This is the upper half of a small round sensor head on a drone. Infrared emitters look out on four sides, and one receiver under a small dome on top catches the echoes. The receiver must not see the emitters directly.

Datum: the head's axis, at the cap's lower edge; x right, y rearward.

- Lower half: 34 mm across, with a centring lip 31.6 mm across and 1.2 mm high.
- Board: 28 mm round, top face at 3.3 mm. Emitters stand on a 7.2 mm radius, their axes at 5.3 mm height.
- Two 1.4 mm tapping screws come up through the board at (6, 6) and (-6, -6) and reach 3 mm above it.
- Front: a pane 13.9 x 9.6 x 1.1 mm, standing on the lower half.
- Right, rear and left: round windows 5.6 mm across, on the emitters' axes.
- Top: a 5.4 mm dome with a 6.8 mm flange, fitted from inside. The receiver's 4.6 mm spacer stands below it.
- Make 60,000 a year.

Light leaking inside would blind the receiver, so the main feature is a tube that hangs from the roof and stands on the board round the receiver. Its bore is 7.2 mm at the foot, which clears the spacer and lets the dome's flange in from below. Its wall is 0.95 mm there, and it stays inside the ring of emitters.

The cap is moulded in opaque black ABS with a 1.1 mm wall. Three slides form the 5.7 mm holes for the round windows. The front opening runs down to the lower edge, so the two mould halves form it and a fourth slide is saved. The lower half then closes it under the pane.

Two bosses, 3.2 mm across at the foot, reach down to the board. Their 1.1 mm pilots take the screws, which clamp board and cap together. The roof is crowned by 0.7 mm and has a 5.5 mm hole for the dome.

CAD program (CadQuery, mm):

```python
"""Turret cap. Its lower edge, the brief's datum, lies at z = 74.7 (DRUM_SEAM)."""

import cadquery as cq

WALL = 1.1
DRUM_D = 34
DRUM_SEAM = 74.7
DRUM_TOP = 86.2
DRUM_CROWN = 0.7
DOME_D = 5.4
TURRET_WINDOW = (14, 9.7)
TURRET_EYE_D, TURRET_EYE_Z, TURRET_EYES = 5.6, 80, (0, 90, 180)
BAFFLE_D = 7.2
SMALL_SCREW = (1.4, 5)
PILOT = 0.78
SMALL_BOSS_D = 3.2
TURRET_SCREWS = [(6, 6), (-6, -6)]
TURRET_BOARD_Z = 77.2
TURRET_BOARD_T = 0.8


def post(d, z0, z1, draft=0, spots=((0, 0),)):
    """Bosses or cored holes, d across at z0 and narrowing toward z1."""
    return cq.Workplane("XY", origin=(0, 0, z0)).pushPoints(spots).circle(d / 2).extrude(z1 - z0, taper=draft)


def drum(w):
    r = DRUM_D / 2 - w
    bottom, shoulder, crown = DRUM_SEAM - w, DRUM_TOP - w, DRUM_TOP + DRUM_CROWN - w
    profile = (
        cq.Sketch()
        .polygon([(0, bottom), (r, bottom), (r - 0.2, shoulder), (5, crown), (0, crown), (0, bottom)])
        .vertices(cq.selectors.NearestToPointSelector((r - 0.2, shoulder, 0)))
        .fillet(2.2 - w)
        .reset()
        .vertices(cq.selectors.NearestToPointSelector((5, crown, 0)))
        .fillet(60)
        .reset()
    )
    return cq.Workplane("XZ").placeSketch(profile).revolve(360, (0, 0, 0), (0, 1, 0))


def turret_window_notch():
    return (
        cq.Workplane("XY", origin=(0, -15, DRUM_SEAM - 1))
        .rect(TURRET_WINDOW[0] + 0.2, 10)
        .extrude(TURRET_WINDOW[1] + 1, taper=0.6)
    )


cap = drum(0).cut(drum(WALL)).cut(turret_window_notch()).cut(post(DOME_D + 0.1, 80, 90))

eye = cq.Workplane("YZ", origin=(14, 0, TURRET_EYE_Z)).circle((TURRET_EYE_D + 0.1) / 2).extrude(6)
for bearing in TURRET_EYES:
    cap = cap.cut(eye.rotate((0, 0, 0), (0, 0, 1), bearing))

# Screw bosses, and a tube that stands on the board and shuts the emitters' light out of the dome
board = TURRET_BOARD_Z + TURRET_BOARD_T
bosses = post(SMALL_BOSS_D, board, DRUM_TOP - 0.2, -0.6, TURRET_SCREWS)
baffle = post(BAFFLE_D + 1.9, board, DRUM_TOP + 0.1, -0.6).cut(post(BAFFLE_D, board, DRUM_TOP + 1, 0.6))
pilots = post(SMALL_SCREW[0] * PILOT, board, board + 6, spots=TURRET_SCREWS)

result = cap.union(bosses).union(baffle).cut(pilots)
```
